We need the innermost shaft of a removable robot wrist. It plugs into a splined sleeve at the rear and drives a bevel gear at the front. Everything is measured forward from its rear end.

- **Sleeve:** involute spline, module 0.8, 16 teeth, broached for full-depth gear teeth of 20° pressure angle, from 0 to 16 mm.
- **Small bearing:** bore 15, from 26 to 30 mm.
- **Lip seal:** for an 18 mm shaft, from 233 to 237 mm. It holds back the gear oil in front, and the shaft is pushed through it rear end first.
- **Main bearing:** bore 15, from 239 to 250 mm, pushed on from the front.
- **Bevel gear:** bore 15, back face at 252 mm, key 5 x 5 x 14.

From 30 to 238 mm the shaft turns inside a tube with a 20 mm bore. Peak torque is 22 Nm, at 3,450 rpm. 300 a year.

The shaft gets thicker toward the seal, so that everything at the rear passes through it. The spline is 14.4 mm over its tips and the small bearing's seat 15 mm. A 4 mm cone then leads the lip on to a 17.94 mm track, which leaves 1 mm to the tube around it.

At 239 mm a shoulder stops the main bearing. It is a square face, with a radius of at most 0.3 mm in its corner, which the ring's 0.6 mm corner clears. On a 45° cone the ring's corner would ride up, and the bearing would sit 0.35 mm or more too far back. The front end is 15 mm again, with a key seat 3 mm deep, and ends at 268 mm.

The spline is hobbed, so an 8 mm relief behind it lets the hob run out. At 10.4 mm this is the weakest section. There 22 Nm gives 16 x 22,000 / (π x 10.4³) = 100 MPa of shear, which heat-treated 42CrMo4 carries well.

The blank is turned. Spline and seal track are induction hardened against wear. Then the seats are ground, and so is the track where the lip runs, by plunge grinding, as the spiral that turning leaves would pump oil past the lip.

The part in build123d (millimetres):

```python
"""A6 stub shaft."""

import math
from collections import namedtuple
from build123d import *

def polar(radius, angle, centre=(0, 0)):
    return centre[0] + radius * math.cos(math.radians(angle)), centre[1] + radius * math.sin(math.radians(angle))


GROUND_LEAD = (0.4, 1.5)
SEAL_LEAD = (1.4, 4)
TIGHT = 0.012
SEAL_FIT = 0.06  # a ground shaft is so much under the size of its seal or bush
KEY_15 = (5, 5, 3, 14)
BACKLASH = 0.15
SHAFT_D = 15
Spline = namedtuple("Spline", "module teeth start length relief")
A6_SPLINE = Spline(0.8, 16, 604, 17, 8)
SPLINE_PLAY = 0.04
A6_STUB = (18, 843, 872)
A6_STUB_KEY = 856
STUB_BEARING_W = 4


def across(axis, level=0):
    if isinstance(axis, Plane):
        return axis.offset(level)
    return {"x": Plane.YZ.offset(level), "y": Plane.XZ.offset(-level), "z": Plane.XY.offset(level)}[axis]


def spot(axis, level, at=(0, 0)):
    return across(axis, level).from_local_coords(tuple(at))


def polygon(points, r=0):
    face = Face(Wire.make_polygon([(*p, 0) for p in points]))
    return face.fillet_2d(r, face.vertices()) if r else face


def oblong(u0, u1, v0, v1, r=0):
    return polygon([(u0, v0), (u1, v0), (u1, v1), (u0, v1)], r)


def outline(circles, inset=0, crown=0):
    """Arcs and tangents round the circles, drawn in by inset and by that share of each circle's crown."""
    circles = [(Vector(c[0], c[1]), c[2] - inset - crown * sum(c[3:])) for c in circles]
    normals = [math.degrees(math.atan2((q - p).Y, (q - p).X) - math.acos((r - s) / (q - p).length)) for (p, r), (q, s) in zip(circles, circles[1:] + circles[:1])]
    edges = []
    for k, (centre, r) in enumerate(circles):
        start, end, (after, s) = normals[k - 1], normals[k], circles[(k + 1) % len(circles)]
        sweep_angle = (end - start) % 360 - 360 * (r < 0)
        edges.append(Edge.make_three_point_arc(*(centre + polar(r, start + sweep_angle * f) for f in (0, 0.5, 1))))
        edges.append(Edge.make_line(centre + polar(r, end), after + polar(s, end)))
    return Face(Wire(edges))


def pad(axis, sketch, a, b, mode=Mode.ADD):
    sketches = sketch if isinstance(sketch, list) else [sketch]
    extrude([across(axis, a) * s for s in sketches], abs(b - a), (spot(axis, b) - spot(axis, a)).normalized(), mode=mode)


def window(axis, sketch, a, b):
    pad(axis, sketch, a, b, Mode.SUBTRACT)


def turned(profile):
    revolve(Plane.XZ * polygon([(d / 2, z) for d, z in profile]), Axis.Z)


def ground(outside, inside):
    """A long bar or tube that is ground to two rows of (diameter, level)."""
    turned(outside + inside[::-1])


def milled(axis, sketch, a, b):
    window(axis, sketch, a, b)


def grooved(d0, d1, a, b):
    """A turned groove from the surface d0 to its floor d1."""
    revolve(Plane.XZ * oblong(min(d0, d1) / 2, max(d0, d1) / 2, a, b), Axis.Z, mode=Mode.SUBTRACT)


def key_outline(key, z, length):
    return outline([(0, z + key[0] / 2, key[0] / 2), (0, z + length - key[0] / 2, key[0] / 2)])


def key_seat(d, key, z, bar=0):
    milled("x", key_outline(key, z, key[3]), max(d + 2, bar) / 2, d / 2 - key[2])


def flank(module, teeth, backlash):
    """Radii and half angles along an involute tooth, from root to tip."""
    pitch_r, angle = module * teeth / 2, math.radians(20)
    base, root, tip = pitch_r * math.cos(angle), pitch_r - 1.25 * module, pitch_r + module
    unroll = lambda r: math.tan(math.acos(base / r)) - math.acos(base / r)
    start = max(base, root)
    radii = [start + (tip - start) * f for f in (0, 0.15, 0.4, 0.7, 1)]
    points = [(r, math.degrees((math.pi * module / 2 - backlash) / (2 * pitch_r) + unroll(pitch_r) - unroll(r))) for r in radii]
    return [(root, points[0][1])] * (root < base) + points


def hobbed(module, teeth, a, b, backlash=BACKLASH):
    side, edges = flank(module, teeth, backlash), []
    for middle in (360 * k / teeth for k in range(teeth)):
        for way in (-1, 1):
            points = [Vector(polar(r, middle + way * half)) for r, half in side]
            edges += [Edge.make_spline(points[-5:])] + [Edge.make_line(*points[:2])] * (len(points) > 5)
        (root, foot), (tip, land) = side[0], side[-1]
        edges.append(Edge.make_three_point_arc(*(polar(tip, middle + t) for t in (-land, 0, land))))
        edges.append(Edge.make_three_point_arc(*(polar(root, middle + t) for t in (foot, 180 / teeth, 360 / teeth - foot))))
    window("z", Face(Wire.make_circle(module * (teeth / 2 + 2)), [Wire(edges)]), a, b)


spline = A6_SPLINE
stub = A6_STUB
key_x = A6_STUB_KEY
key = KEY_15
d = SHAFT_D
bores = None
bearing_w = STUB_BEARING_W

shoulder, length = (x - spline.start for x in stub[1:])
tip, end, track, (deep, lead) = spline.module * (spline.teeth + 2), d + TIGHT, stub[0] - SEAL_FIT, GROUND_LEAD
neck = spline.length + spline.relief
seat = [(end, neck + 1), (end, neck + 1 + bearing_w)] if bearing_w else [(d - 2, neck + 1)]
# The main bearing's shoulder is square; the radius in its corner, at most 0.3, isn't drawn
outside = [(tip - 2, 0), (tip, 1), (tip, neck), *seat, (track, seat[-1][1] + SEAL_LEAD[1]), (track, shoulder), (end, shoulder), (end, length - lead), (end - 2 * deep, length)]
inside = [(0, 0), (0, length)]
if bores:
    rear, bore, front, front_l = bores
    inside = [(rear, 0), (rear, STUB_BEARING_W), (bore, STUB_BEARING_W), (bore, length - front_l), (front, length - front_l), (front, length)]
with BuildPart() as piece:
    ground(outside, inside)
    grooved(tip, spline.module * (spline.teeth - 3), spline.length, neck)
    hobbed(spline.module, spline.teeth, 0, spline.length, SPLINE_PLAY)
    key_seat(d, key, key_x - spline.start)

result = piece.part
```
